The front of a hot-swap drive carrier holds its lever, latch and lamps. Datum: middle of the drive's front face, mid-height; mm.

- Bears on a steel cross member at y -0.8, with 2.3 holes at x -14.5, 15 and 33.3, countersunk behind.
- Lever 5.9 thick on a 2.9 pin (tail 2.4) at (33.3, -11.6), opening 75 degrees. Its rear face closes at y -13.8. Its lug, 3.4 thick, leaves through the right side at y -11.5 to -8.3. As the lever opens, its ejecting finger, 5.9 thick and reaching 8.2 from the pivot, swings out there too, back to about y -8.9.
- Load on the pin: up to 260 N.
- At the left, a latch slider on a 1.5 blade moves 1.5; its 3 mm coil spring is 10 long.
- Top: a 0.15 contact strip, seven domes at 7.7 pitch, travel limited to 0.6. Underside: a 0.15 land.
- Light pipes at x 3.2 and 11.2.
- Air, 1.4 l/s, rises from below the lever to vents between x -21 and 30.8.
- Screwdriver access at x -4.8 and 19.2.
- Bay 80 wide, pitch 9.3. 200,000 a year.

Everything has to fit beside a 5.9 mm lever in a 9.3 mm pitch, so walls are thin and carry load. I choose zinc die casting, drawn front to rear with one slide above and one below, and paint it all over.

The body is 8 mm high. The lever's fork leaves an upper ear of about 0.65 mm under the pin's head. Half of 260 N on 2.9 x 0.65 mm is 69 MPa, which zinc bears. A block in the fork seats the lever's spring and stops the open lug.

Four ducts cored from the front, with mouths in the underside, meet four rooms cored from the rear that spread the air over the vents. Two ducts line up with the screws. Bored ribs between the ducts hold the light pipes. A wedge on the front face centres the lever's tip.

Pockets 0.85 mm deep under the domes stop them at about 0.6 mm. Three 2.2 mm pegs are cast on and riveted into the cross member, so the joint needs no screws.

CAD program (build123d, mm):

```python
"""Front body, its pegs drawn as riveted; riveted = False gives them as cast."""

import math
from build123d import *

LAMP_X = (3.2, 11.2)
CARRIER_T = 8
MID = CARRIER_T / 2
SHEET_T = 0.8
CROSS_Y = 0  # the cross member lies on the drive's front face, and nothing of the carrier stands behind it
PIVOT = Vector(33.3, -11.6)
EAR_X = (-14.5, 15)  # pegs that also hold the EMI spring and land
PEG_X = (*EAR_X, PIVOT.X)  # cast on the body and riveted flush in the cross member; the last takes the lever's pull
PEG_D = 2.2
PEG_HEAD_D = 3.2
PEG_PROUD = 0.3
PIPE_HOLE_D = 1.7
BODY_X, BAR_X, SIDE_DRAFT = 39.6, -38.7, 0.15
BODY_REAR, BODY_FRONT, BAR_Y = CROSS_Y - SHEET_T, -13.6, -5.4
SEAM_X = (-29, -25)  # the slanted seam beside the slider
EAR_ROOT_X, EAR_APEX, EAR_CORNER_Y, EAR_R = 27.7, (33.8, -21), -12.8, 4.5
PIN_D = 3
PIN_TAIL_D = 2.5
PIN_SEAT_D, PIN_SEAT_DEPTH, PEEN_D = 6.8, 0.2, 3.5
LOWER_EAR_APEX, LOWER_EAR_CORNER_Y = (34, -17.5, 3.3), -8
FORK_X, FORK_FLOOR, FORK_H, STOP_Y = (27.3, 38.8), -2.4, 6.1, -7.5
WINDOW_Y, WINDOW_H = (-7.8, -4.2), 4  # the finger's and the lug's way through the side wall
BODY_WALL = 1
CRADLE_D, CRADLE_W, PEG_POST_W = 2.6, 3.8, 3  # a bored rib for each light pipe, a post under each peg
WEDGE_X, WEDGE_L, WEDGE_ROOT, WEDGE_TIP = -9, 3.4, (2.8, 3.2), (2.4, 0.6)  # centres the lever's tip before the bolt snaps in
SLOT_END, SLOT_H = -16.5, 1.8  # guide of the slider's blade
SLIDE_DRAFT = 0.6
DOMES, DOME_PITCH, DOME_X, DOME_Y = 7, 7.7, 0.6, -8.4
DOME_AT = [(DOME_X + (i - (DOMES - 1) / 2) * DOME_PITCH, DOME_Y) for i in range(DOMES)]
EMI_T = 0.15
EMI_R = 0.6
SPINE_Y = -2.6
EAR_W = 4
STRIP_L, STRIP_Y, STRIP_T = 54.8, -4.6, 0.2
EMI_Z = MID - STRIP_T - EMI_T
POCKET_W, POCKET_TIP_W, POCKET_Y, POCKET_DEPTH = 5.4, 3.2, (-12.5, -9.5), 0.85  # the floor stops a finger at 0.6, before it takes a set
LAND_X = (-24.8, 27.5)
LAND_Y = -9.9
LAND_R = 0.3
LAND_PLAY = 0.2
LAND_REAR = BODY_REAR - EMI_T
LEVER_FRONT = -20.5
OPEN = 75
LUG_Y = (0.1, 3.3)
LEG_X = -4.5
PLAY = 0.15
FOOT_X = (-27.5, -22)
SPRING_D = 3
SPRING_L = 10
SPRING_Y = -2.5
DUCT_X, DUCT_Z, DUCT_END = (-17, FORK_X[0] - BODY_WALL), (-2.8, 2.35), -5
MOUTH_Y, BYPASS_Y = LAND_Y - LAND_PLAY, -9.4  # the ducts have no floor before the land; the first room reaches past its peg's post
VENT_X = (-21, 30.8)


def across(y):
    """The upright plane at y, facing the front."""
    return Plane.XZ.offset(-y)


def span(u, v, r=0):
    """A rectangle between two pairs of limits."""
    with Locations((sum(u) / 2, sum(v) / 2)):
        size = abs(u[1] - u[0]), abs(v[1] - v[0])
        return RectangleRounded(*size, r) if r else Rectangle(*size)


def outline(*corners):
    """A polygon of (x, y) or (x, y, radius) corners."""
    with BuildSketch() as sketch:
        Polygon(*[c[:2] for c in corners])
        for x, y, r in (c for c in corners if len(c) == 3):
            fillet(sketch.vertices().sort_by_distance((x, y))[0], r)
    return sketch.sketch


def turned(x, y, angle):
    """A point of the lever, given from the pivot, with the lever open by angle."""
    return tuple(PIVOT + Vector(x, y).rotate(Axis.Z, angle))[:2]


def gaps(limits, *bars):
    """The openings between two limits in x, beside bars of (places, width)."""
    sides = [x + side * w / 2 for x, w in sorted((x, w) for xs, w in bars for x in xs) for side in (-1, 1)]
    ends = [limits[0], *sides, limits[1]]
    return [(left, right) for left, right in zip(ends[::2], ends[1::2]) if right - left > 1]


def peg(riveted):
    """About the cross member's rear face."""
    r, head, root = PEG_D / 2, PEG_HEAD_D / 2, -SHEET_T - 2 * EMI_T
    with BuildPart() as part:
        with BuildSketch():
            Polygon((0, root), (r, root), *([(r, r - head), (head, 0), (0, 0)] if riveted else [(r, PEG_PROUD), (0, PEG_PROUD)]))
        revolve(axis=Axis.Y)
    return part.part


riveted = True

with BuildPart() as body:
    with BuildSketch():
        add(outline((-BODY_X, BODY_REAR), (BAR_X, BAR_Y), (SEAM_X[0], BAR_Y), (SEAM_X[1], BODY_FRONT), (EAR_ROOT_X, BODY_FRONT, 1),
                    (*EAR_APEX, EAR_R), (BODY_X - SIDE_DRAFT, EAR_CORNER_Y), (BODY_X, BODY_REAR)))
    extrude(amount=MID, both=True)
    chamfer([e for e in body.edges().group_by(Axis.Z)[-1] if e.center().Y < BODY_REAR - 0.1], 0.25)
    with BuildSketch():  # the lower ear is shorter
        add(outline((EAR_ROOT_X + 1, BODY_FRONT), LOWER_EAR_APEX, (BODY_X, LOWER_EAR_CORNER_Y),
                    (BODY_X, LEVER_FRONT), (EAR_ROOT_X - 2, LEVER_FRONT), (EAR_ROOT_X - 2, BODY_FRONT)))
    extrude(amount=-MID, mode=Mode.SUBTRACT)
    # the fork for the lever, the lug's window, and a block that seats the spring and stops the open lug
    depth = FORK_FLOOR - LEVER_FRONT
    grow = depth * math.tan(math.radians(SLIDE_DRAFT))
    with BuildPart(mode=Mode.SUBTRACT) as fork:
        with BuildSketch(across(LEVER_FRONT)):
            span((FORK_X[0] - grow, FORK_X[1] + grow), (-FORK_H / 2 - grow, FORK_H / 2 + grow))
        extrude(amount=-depth, taper=SLIDE_DRAFT)
        fillet(fork.edges().group_by(Axis.Y)[-1], 0.3)
    for y, h in zip(WINDOW_Y, (FORK_H + grow, WINDOW_H)):
        with BuildSketch(across(y)):
            span((FORK_X[1] - 1, BODY_X + 1), (-h / 2, h / 2))
        extrude(amount=y - LEVER_FRONT, taper=-SLIDE_DRAFT, mode=Mode.SUBTRACT)
    with BuildSketch():
        near, far = (turned(x, LUG_Y[1], OPEN) for x in (5.2, 10))
        Polygon((FORK_X[0] - 0.2, far[1]), (FORK_X[0] - 0.2, STOP_Y), (PIVOT.X + LEG_X + 0.7, STOP_Y), near, far)
    extrude(amount=FORK_H / 2 + grow, both=True)
    for y, size in (BODY_FRONT, WEDGE_ROOT), (BODY_FRONT - WEDGE_L, WEDGE_TIP):
        with BuildSketch(across(y)), Locations((WEDGE_X, 0)):
            Rectangle(*size)
    loft()
    # air ducts from the front, with their mouths below; through them the front screws are reached behind the open lever
    for z, end in (DUCT_Z, DUCT_END), ((-MID - 1, DUCT_Z[1]), MOUTH_Y):
        with BuildSketch(across(BODY_FRONT)):
            for x in gaps(DUCT_X, ([WEDGE_X], WEDGE_ROOT[0]), (LAMP_X, CRADLE_W)):
                span(x, z, 0.5)
        extrude(amount=BODY_FRONT - end, taper=SLIDE_DRAFT, mode=Mode.SUBTRACT)
    # from the rear: rooms that spread the air over the vents, the light pipes' bores, a guide for the slider's blade, a pocket for its spring
    inner, r = BODY_FRONT + BODY_WALL, SPRING_D / 2 + PLAY
    for i, x in enumerate(gaps(VENT_X, (EAR_X, PEG_POST_W), (LAMP_X, CRADLE_W))):
        with BuildSketch(across(BODY_REAR)):
            span(x, DUCT_Z, 0.5)
        extrude(amount=BODY_REAR - (DUCT_END if i else BYPASS_Y), taper=SLIDE_DRAFT, mode=Mode.SUBTRACT)
    for d, end, draft in (CRADLE_D, inner, SLIDE_DRAFT), (PIPE_HOLE_D, BODY_FRONT, 0):
        with BuildSketch(across(BODY_REAR)), Locations(*[(x, 0) for x in LAMP_X]):
            Circle(d / 2)
        extrude(amount=BODY_REAR - end, taper=draft, mode=Mode.SUBTRACT)
    for x, z, floor in ((-BODY_X - 1, SLOT_END), (-SLOT_H / 2 - 0.1, SLOT_H / 2 + 0.1), inner), ((FOOT_X[0] - SPRING_L, FOOT_X[0] + 1), (-r, r), SPRING_Y - r):
        with BuildPart(mode=Mode.SUBTRACT) as pocket:
            with BuildSketch(across(BODY_REAR)):
                span(x, z, 0.5)
            extrude(amount=BODY_REAR - floor, taper=SLIDE_DRAFT)
            fillet(pocket.edges().group_by(Axis.Y)[0], 0.3)
    # seats of the EMI land and spring, and a window for each dome
    with BuildSketch(Plane.YZ.offset(LAND_X[0] - LAND_PLAY)):
        front, y, z, top = LAND_Y - LAND_PLAY, LAND_REAR - EMI_T, EMI_T - MID, EAR_W / 2 + LAND_PLAY
        add(outline((front, -MID), (BODY_REAR, -MID), (BODY_REAR, top), (y, top), (y, z, LAND_R), (front, z)))
    extrude(amount=LAND_X[1] - LAND_X[0] + 2 * LAND_PLAY, mode=Mode.SUBTRACT)
    with BuildSketch(Plane.YZ.offset(DOME_X)):
        y = BODY_REAR - EMI_T
        add(outline((STRIP_Y, MID), (STRIP_Y, EMI_Z), (y, EMI_Z, EMI_R), (y, -MID), (BODY_REAR, -MID), (BODY_REAR, MID)))
    extrude(amount=STRIP_L / 2, both=True, mode=Mode.SUBTRACT)
    edge = [(POCKET_TIP_W / 2, POCKET_Y[0], 1.5), (POCKET_W / 2, POCKET_Y[1], 3), (POCKET_W / 2, SPINE_Y, 0.5)]
    with BuildSketch(Plane.XY.offset(MID)), Locations(*[(x, 0) for x, _ in DOME_AT]):
        add(outline(*edge, *[(-x, y, r) for x, y, r in edge[::-1]]))
    extrude(amount=-POCKET_DEPTH, taper=5, mode=Mode.SUBTRACT)
    with Locations((PIVOT.X, PIVOT.Y, MID)):
        CounterBoreHole(PIN_D / 2, PIN_SEAT_D / 2, PIN_SEAT_DEPTH, MID)
    with Locations(Location((PIVOT.X, PIVOT.Y, -MID), (180, 0, 0))):
        CounterSinkHole(PIN_TAIL_D / 2, PEEN_D / 2, MID, 90)
    with Locations(*[(x, CROSS_Y) for x in PEG_X]):
        add(peg(riveted))

result = body.part
```
